We are building the last arm of a demolition robot as a box, and this is its upper wall.

The datum is the arm's main pivot, with x along the arm and y up. Two side plates 8 mm thick stand 114 mm apart. Their upper edges dip to y = 36 at x = 300 and are higher elsewhere along the wall. The lower wall's middle lies at y = −70 where x = 205. The previous arm's rounded end, of 38 mm radius, turns between the side plates about the datum. A cross tube of 56 mm diameter is centred at x = 698, y = 5. A cylinder lies above, and nothing may rise past y = 45 beneath it.

At x = 205 the box is bent by up to 12 kN m in work, and by 1.4 times that in a shock. 150 a year.

I treat the wall as the flange of a beam and ignore the sides. With its middle at y = 28, it lies 98 mm above the lower wall and carries 12,000 / 98 = 122 kN. A plate 114 x 6 mm then sees 179 MPa, and 250 in a shock. S355 allows that, and the side plates take part of it in truth.

Its upper face lies at y = 31, which is 5 mm below the lowest point of the side plates' edges. That step leaves a corner for a fillet weld from outside, where the torch can reach, and keeps the wall well under the cylinder.

It runs from x = 62 to x = 668, clear of the turning arm end and about 8 mm off the cross tube. So it is a flat rectangle of 606 x 114 mm, laser-cut, without a bend or a hole.

The model, in build123d:

```python
"""Third arm top."""

import math
from build123d import *

WIDE_GAP = 114
ARM3_ROCKER = (698, 5)


def polar(r, angle, about=(0, 0)):
    return about[0] + r * math.cos(math.radians(angle)), about[1] + r * math.sin(math.radians(angle))


def heading(a, b):
    return math.degrees(math.atan2(b[1] - a[1], b[0] - a[0]))


def wrapped(*circles):
    """The outline that runs anticlockwise round circles (x, y, r); a negative r is a hollow, none a corner."""
    circles = [(*c, 0)[:3] for c in circles]
    pairs = list(zip(circles, circles[1:] + circles[:1]))
    ways = [heading(a, b) + math.degrees(math.asin((a[2] - b[2]) / math.dist(a[:2], b[:2]))) - 90 for a, b in pairs]
    edges = []
    for k, (a, b) in enumerate(pairs):
        if a[2]:
            turn = (ways[k] - ways[k - 1]) % math.copysign(360, a[2])
            edges.append(Edge.make_three_point_arc(*(polar(a[2], ways[k - 1] + turn * f, a) for f in (0, 0.5, 1))))
        edges.append(Edge.make_line(polar(a[2], ways[k], a), polar(b[2], ways[k], b)))
    return Face(Wire(edges))


def outline(*corners):
    """A polygon whose corners (x, y, r) are rounded."""
    circles = []
    for before, here, after in zip(corners[-1:] + corners, corners, corners[1:] + corners[:1]):
        turn = (heading(here, after) - heading(before, here) + 180) % 360 - 180
        r = math.copysign((*here, 0)[2], turn)
        circles.append((*polar(r / math.cos(math.radians(turn / 2)), heading(before, here) + 90 + turn / 2, here), r))
    return wrapped(*circles)


def rect(x0, x1, y0, y1, r=0):
    return outline((x0, y0, r), (x1, y0, r), (x1, y1, r), (x0, y1, r))


def slab(sketch, z0, z1, plane=Plane.XY, mode=Mode.ADD):
    """Extrudes one sketch or several from z0 to z1 above their plane."""
    faces = [plane.offset(z0).location * f for f in (sketch if isinstance(sketch, list) else [sketch])]
    extrude(faces, z1 - z0, dir=plane.z_dir, mode=mode)


def fold(plane, a, b, angle, t, r, flange):
    """Bends the sheet on plane at its edge a to b (metal to the right), and adds a flange: a length or a sketch.
    Gives the flange's plane, with x along the bend and y away from it."""
    start, end = plane.from_local_coords(a), plane.from_local_coords(b)
    edge = Plane(start, end - start, plane.z_dir)
    axis = Axis(edge.from_local_coords((0, 0, t + r if angle > 0 else -r)), edge.x_dir * math.copysign(1, angle))
    revolve(edge.location * Plane.XZ.location * rect(0, math.dist(a, b), 0, t), axis, abs(angle))
    beyond = Plane(axis.position + (start - axis.position).rotate(Axis((0, 0, 0), edge.x_dir), angle), edge.x_dir,
                   edge.z_dir.rotate(Axis((0, 0, 0), edge.x_dir), angle))
    slab(flange if isinstance(flange, Face) else rect(0, math.dist(a, b), 0, flange), 0, t, beyond)
    return beyond


def strip(corners, t, r, height):
    """A flat bar on edge, bent in plan; the corners lie on its left face. Gives the plane of each straight."""
    turns = [(heading(b, c) - heading(a, b) + 180) % 360 - 180 for a, b, c in zip(corners, corners[1:], corners[2:])]
    setbacks = [0, *((r + t * (turn < 0)) * math.tan(math.radians(abs(turn) / 2)) for turn in turns), 0]
    runs = [math.dist(a, b) - s - e for a, b, s, e in zip(corners, corners[1:], setbacks, setbacks[1:])]
    planes = [Plane((*corners[0], height), (0, 0, -1), (*polar(1, heading(*corners[:2]) - 90), 0))]
    slab(rect(0, height, 0, runs[0]), 0, t, planes[0])
    for turn, run, onward in zip(turns, runs, runs[1:]):
        planes.append(fold(planes[-1], (0, run), (height, run), -turn, t, r, onward))
    return planes


def arm_wall(gap, *corners):
    """A top or bottom plate between an arm's two sides."""
    with BuildPart() as part:
        strip(corners, 6, 14, gap)
    return part.part


result = arm_wall(WIDE_GAP, (62, 31), (ARM3_ROCKER[0] - 30, 31))
```
